Halfway up a lobby robot, its removable rear cover needs two catching points, so that the tall panel doesn't bow. The catches are rubber grommets for 2.5 mm sheet; each needs an upright slot 9 wide and 14 long, and lets go at 30 N. They belong at x ±28 from the robot's centre, with the sheet's rear face 68 behind its axis. What carries them fastens to two slotted uprights, 20 wide and centred at x ±60, whose rear faces lie 20 behind the axis; M4 nuts slide in the slots. The cover's inside has a radius of 96. Build rate: 2,000 robots a year, one piece in each.

The grommets fix the sheet at 2.5 mm, and the catches stand 48 mm behind the masts. I fold a top-hat from aluminium, laser-cut, with four bends: its feet lie on the masts and its top carries both slots.

The legs stand at x ±46, just inside the masts, so each foot has room for an M4 screw at x ±60. The top's corners then lie about 83 mm from the axis, inside the cover.

The bar is 24 mm high, which leaves 5 mm above and below each slot. That is its weakest section: 30 N at 18 mm from the leg, on 10 mm of 2.5 mm sheet, gives 52 MPa even if the legs don't help. Single holes at the masts are enough, as the feet lie flat and the pull is square to them.

The part in build123d (millimetres):

```python
"""Catch bar. Its feet lie on z = 0, the rear faces of the masts, 20 behind the robot's axis; +z points to the robot's rear, and +y up."""

from build123d import *

def pair(x, *rest):
    return [(x, *rest), (-x, *rest)]


CLEAR = {3: 3.4, 4: 4.5, 6: 6.6}
MAST_X = 60
MAST_W = 20
MAST_D = 40
ALU_T = 2.5
CATCH_FLOAT = 2.5
CATCH_HOLE = 9
BAR_Y = -68
BAR_H = 24
BAR_LEG = 46
BAR_CATCH_X = 28
DOWN = (Align.CENTER, Align.CENTER, Align.MAX)


def drill(places, d, depth, mode=Mode.SUBTRACT):
    """Flat-bottomed holes, down from each place."""
    with Locations(*places):
        Cylinder(d / 2, depth, align=DOWN, mode=mode)


def strip(path, t, radius):
    """The section of a strip, t thick, bent along a middle line; radius is the inside one."""
    points = [Vector(p) for p in path]
    ways = [(b - a).normalized() for a, b in zip(points, points[1:])]
    left, right, blends = [], [], []
    for point, before, after in zip(points, [ways[0], *ways], [*ways, ways[-1]]):
        mitre = Vector(-before.Y - after.Y, before.X + after.X) * (t / 2 / (1 + before.dot(after)))
        left.append(point + mitre)
        right.append(point - mitre)
        if turn := before.cross(after).Z:
            blends += [(left[-1], radius + t * (turn < 0)), (right[-1], radius + t * (turn > 0))]
    with BuildSketch() as section:
        Polygon(*right, *left[::-1], align=None)
        for corner, r in blends:
            fillet(section.vertices().sort_by_distance(corner)[0], r)
    return section.sketch


def hat(leg, foot, height, t, width):
    """A top-hat section across x, standing on z = 0; leg is the middle of its uprights."""
    with BuildSketch(Plane.XZ) as section:
        add(strip([(-foot, t / 2), (-leg, t / 2), (-leg, height + t / 2), (leg, height + t / 2), (leg, t / 2), (foot, t / 2)], t, t))
    extrude(section.sketch, amount=width / 2, both=True)


def catch_slot(d):
    SlotCenterToCenter(2 * CATCH_FLOAT, d, rotation=90)


BAR_RISE = -BAR_Y - MAST_D / 2 - ALU_T

with BuildPart() as bar:
    hat(BAR_LEG, MAST_X + MAST_W / 2, BAR_RISE, ALU_T, BAR_H)
    with BuildSketch(Plane.XY.offset(BAR_RISE)):
        with Locations(*pair(BAR_CATCH_X, 0)):
            catch_slot(CATCH_HOLE)
    extrude(amount=ALU_T, mode=Mode.SUBTRACT)
    drill(pair(MAST_X, 0, ALU_T), CLEAR[4], ALU_T)

result = bar.part
```
